- Carries one head of a light beam that looks across the lower end of a clear tube. One plate on each side, 2 a year.
- Datum: the tube's axis seen from the side, at the tube's lower end.
- Seat: a flat face beside the tube, 1.5 mm off its wall, with M3 threads on the axis, 25 and 40 mm up.
- Sensor head: 14 mm wide, 21 mm high, 4 mm thick, flush with the tube's end and reaching from 10 mm behind the axis to 4 mm ahead. Its lens is on the axis, 10 mm up.
- The head has 2.2 mm holes 1.5 mm ahead of the axis, 5 and 15 mm up.
- A bracket's lower edge is 46 mm up.
- Load: the 4 g head and its lead. Hall lighting must not upset the beam.

The head's M2 screws need threads, and the 1.5 mm between plate and tube has no room for nuts. I therefore tap the plate itself: 2 mm steel gives five turns at 0.4 mm pitch, ample for 4 g. DC01 taps easily and can be blackened against stray light.

The plate is 15 mm wide, centred 3 mm behind the axis like the head, and 45 mm high, which ends 1 mm under the bracket. Two 3.4 mm holes meet the seat's threads; a third between them is spare.

A 3 mm hole in front of the lens lets the beam through and masks the rest. The M2 threads go right through, so the same plate fits either side. It is laser cut, then drilled and tapped.

The part in FreeCAD (millimetres):

```python
"""Sensor plate.

x points ahead from the tube's axis and y up; the origin lies 61 mm above the tube's lower end, which is at y = OUTLET.
"""

import FreeCAD as App
import Part
from FreeCAD import Vector

CLEAR = {2: 2.2, 3: 3.4, 4: 4.5, 5: 5.5}  # clearance holes, ISO 273
OUTLET = -61
SENSOR_PLATE_SCREWS = (-21, -36)
SENSOR_PLATE_W = 15
SENSOR_PLATE_T = 2
SENSOR_PLATE_TOP = -16
SENSOR_X = -3
SENSOR_SCREW_X = 1.5
BEAM_Z = OUTLET + 10
BEAM_D = 3
SENSOR_SCREWS = (BEAM_Z - 5, BEAM_Z + 5)


def hole(x, y, d):
    return Part.makeCylinder(d / 2, SENSOR_PLATE_T + 2, Vector(x, y, -SENSOR_PLATE_T / 2 - 1))


plate = Part.makeBox(
    SENSOR_PLATE_W,
    SENSOR_PLATE_TOP - OUTLET,
    SENSOR_PLATE_T,
    Vector(SENSOR_X - SENSOR_PLATE_W / 2, OUTLET, -SENSOR_PLATE_T / 2),
)
corners = [e for e in plate.Edges if e.BoundBox.ZLength > SENSOR_PLATE_T / 2]
plate = plate.makeFillet(1, corners)

holes = [hole(0, y, CLEAR[3]) for y in (*SENSOR_PLATE_SCREWS, sum(SENSOR_PLATE_SCREWS) / 2)]  # the middle hole is spare
holes.append(hole(0, BEAM_Z, BEAM_D))
holes += [hole(SENSOR_SCREW_X, y, 2) for y in SENSOR_SCREWS]

result = plate.cut(holes)
Part.show(result)
```
